This rotor drives air through a disk shelf at up to 10,000 rpm, counter-clockwise seen from the inlet. Heights are along the axis from the frame's joint face, toward the inlet; air flows the opposite way.

The motor's magnet cup is 35 mm across and 17 mm long, with its closed end at 27.5. On it stands a bush, 12 mm across with two flats 10.5 apart, up to 30.3, tapped M3. The motor seat is 40.6 mm across and ends at 7, as do the struts. The duct's bore is 76 mm at the joint face and opens by 0.7° a side; the frame ends at 35. Keep at least 0.5 mm at the tips.

Drives nearby dislike vibration, so each rotor will be balanced in two planes by adding putty. The motor needs some cooling air. Air reaches 70 °C and plastics must be V-0. We need 60,000 a year.

Five blades wrap 58° each, less than their 72° spacing, so they do not overlap along the axis and a two-part mould opens straight. The material is PBT-GF30 V0. At 10,000 rpm the pull at a blade's root is only about 1 MPa.

The tips run on 74.8 mm, which leaves 0.7 mm at the blades' lower edge and 1.0 mm at the upper. The hub starts at 40.6 mm, in line with the motor seat.

Centring matters most for vibration. Twelve ribs inside the hub grip the magnet cup over 7 mm with 0.1 mm of interference. The bush has 0.15 mm of play and only drives through its flats and squares the hub; a screw through the crown holds it. Sixteen pockets in the front face take putty, and the channels between the ribs are the second balancing plane. Six 2.5 mm vents in the crown let air over the motor.

The part in CadQuery (millimetres):

```python
"""Inlet impeller."""

from math import cos, radians, sin
import cadquery as cq

FAN_LONG = 35
DRAFT, RIB_DRAFT, ROOT_R = 0.7, 2, 0.6
SEAT = 40.6
CUP = 35
CUP_TOP = 27.5
BUSH = 12
BUSH_FLATS = 10.5
BUSH_PLAY = 0.15
HUB_FOOT, HUB_TOP, HUB_WALL, HUB_R, TIP = 9.5, 34.5, 1.7, 1, 74.8
HUB_RIBS, HUB_RIB, HUB_RIB_FOOT, CUP_GRIP, CUP_TIGHT = 12, 1.4, 12, 7, 0.1  # the ribs are pressed onto the magnet cup and centre the impeller
POCKETS, POCKET, POCKET_PCD, POCKET_DEEP, DISH = 16, 4.6, 31.4, 2.5, 23.6  # for balancing putty; the channels between the ribs are the second plane
HUB_HOLE, HUB_VENT, HUB_VENT_PCD, HUB_VENTS, BOSS_CLEAR = 3.2, 2.5, 19.6, 6, 0.4
CROWN = HUB_TOP - POCKET_DEEP
BUSH_TOP = CROWN - HUB_WALL
HUB_DRAFT, SHUT_PAST, SHUT_OFF = 1.2, 2.4, 0.15  # degrees; degrees past a blade's upper edge, and more for each mm below it
BLADE_ROOT, BLADE_END, SWEEP, BLADE_HALF = 19.6, 39, 10, (3.4, 2.4)  # half widths in degrees
INLET_BLADES = dict(count=5, high=23, wrap=58, camber=0.25)


def polar(radius, angle, z):
    return (radius * cos(radians(angle)), radius * sin(radians(angle)), z)


def blade_levels(high, wrap, camber, **_):
    """(z, angle at the root, share of the full thickness) up a blade."""
    return [(HUB_FOOT + f * high, wrap * (f + camber * f * (f - 1)), 1 - 1.8 * (f - 0.5) ** 2) for f in (0, 0.25, 0.5, 0.75, 1)]


def loft(sections):
    """A smooth solid through polygons, each given by its corners."""
    wires = [cq.Wire.makePolygon([cq.Vector(p) for p in corners], close=True) for corners in sections]
    return cq.Workplane(obj=cq.Solid.makeLoft(wires))


def under_blade(blades, past):
    """The room under one blade: from its middle surface to a leaning face so many degrees past its upper edge."""
    levels = blade_levels(**blades)
    sections = []
    for z, angle, _ in levels:
        shut = blades["wrap"] + past + (levels[-1][0] - z) * SHUT_OFF
        roots = [cq.Vector(polar(BLADE_ROOT, a, 0)) for a in (angle, shut)]
        ends = [cq.Vector(polar(BLADE_END, a + SWEEP, 0)) for a in (angle, shut)]
        far = [root + (end - root) * 1.5 for root, end in zip(roots, ends)]
        middle = (far[0] + far[1]).normalized() * (far[0].Length * 1.1)
        sections.append([p + cq.Vector(0, 0, z) for p in (roots[0], far[0], middle, far[1], roots[1])])
    return loft(sections)


def bush(play=0):
    """Section of the rotor's bush; its two flats drive the impeller."""
    return cq.Sketch().circle((BUSH + play) / 2).rect(BUSH_FLATS + play, 2 * BUSH, mode="i")


def hub_room():
    """The inside of an impeller's hub, with the ribs that grip the magnet cup, the boss that the bush drives and the vents that cool the motor."""
    grip, inside = (CUP - CUP_TIGHT) / 2, SEAT / 2 - HUB_WALL
    cup = (
        cq.Workplane("XZ")
        .polyline([(0, HUB_RIB_FOOT), (inside - 0.5, HUB_RIB_FOOT), (grip, CUP_TOP - CUP_GRIP), (grip, CUP_TOP + BOSS_CLEAR), (grip - 0.2, BUSH_TOP), (0, BUSH_TOP)])
        .close()
        .revolve(360, (0, 0, 0), (0, 1, 0))
    )
    ribs = (
        cq.Workplane(origin=(0, 0, BUSH_TOP))
        .polarArray(inside - 0.5, 0, 360, HUB_RIBS)
        .rect(2 * HUB_WALL, HUB_RIB)
        .extrude(HUB_RIB_FOOT - BUSH_TOP, taper=DRAFT)
        .cut(cup)
    )
    boss = (
        cq.Workplane(origin=(0, 0, CUP_TOP + BOSS_CLEAR))
        .circle(BUSH / 2 + HUB_WALL)
        .extrude(HUB_TOP - CUP_TOP, taper=-HUB_DRAFT)
    )
    drive = cq.Workplane(origin=(0, 0, CUP_TOP)).placeSketch(bush(BUSH_PLAY)).extrude(BUSH_TOP - CUP_TOP)
    vents = (
        cq.Workplane(origin=(0, 0, BUSH_TOP))
        .polarArray(HUB_VENT_PCD / 2, 0, 360, HUB_VENTS)
        .circle(HUB_VENT / 2)
        .extrude(HUB_WALL)
    )
    return (
        cq.Workplane(origin=(0, 0, HUB_FOOT))
        .circle(inside)
        .extrude(BUSH_TOP - HUB_FOOT, taper=HUB_DRAFT)
        .edges(">Z")
        .fillet(ROOT_R)
        .cut(boss)
        .faces(">Z")
        .edges(cq.selectors.RadiusNthSelector(0))
        .fillet(ROOT_R)
        .cut(ribs)
        .union(drive)
        .union(vents)
    )


blades = INLET_BLADES

sections = []
for z, angle, share in blade_levels(**blades):
    root, end = (half * share for half in BLADE_HALF)
    corners = [(BLADE_ROOT, -root), (BLADE_END, SWEEP - end), (BLADE_END, SWEEP + end), (BLADE_ROOT, root)]
    sections.append([polar(r, angle + turn, z) for r, turn in corners])
blade = loft(sections).intersect(cq.Workplane().circle(TIP / 2).extrude(FAN_LONG))

# under a blade the hub is drafted the other way
pad = (
    cq.Workplane(origin=(0, 0, HUB_FOOT))
    .circle(SEAT / 2 + 0.1)
    .extrude(blades["high"] - 0.3, taper=-HUB_DRAFT)
    .intersect(under_blade(blades, SHUT_PAST + 0.2))
)

dish = cq.Workplane(origin=(0, 0, HUB_TOP)).circle(DISH / 2).extrude(-POCKET_DEEP, taper=RIB_DRAFT)
pockets = (
    cq.Workplane(origin=(0, 0, HUB_TOP))
    .polarArray(POCKET_PCD / 2, 0, 360, POCKETS)
    .circle(POCKET / 2)
    .extrude(-POCKET_DEEP, taper=RIB_DRAFT)
)
ring = [
    part.rotate((0, 0, 0), (0, 0, 1), i * 360 / blades["count"]).val()
    for i in range(blades["count"])
    for part in (blade, pad)
]

impeller = (
    cq.Workplane(origin=(0, 0, HUB_FOOT))
    .circle(SEAT / 2)
    .extrude(HUB_TOP - HUB_FOOT, taper=HUB_DRAFT)
    .edges(">Z")
    .fillet(HUB_R)
    .cut(dish)
    .cut(pockets)
    .union(cq.Workplane().newObject(ring))
    .cut(hub_room())
    .cut(cq.Workplane().circle(HUB_HOLE / 2).extrude(HUB_TOP))
)

result = impeller
```
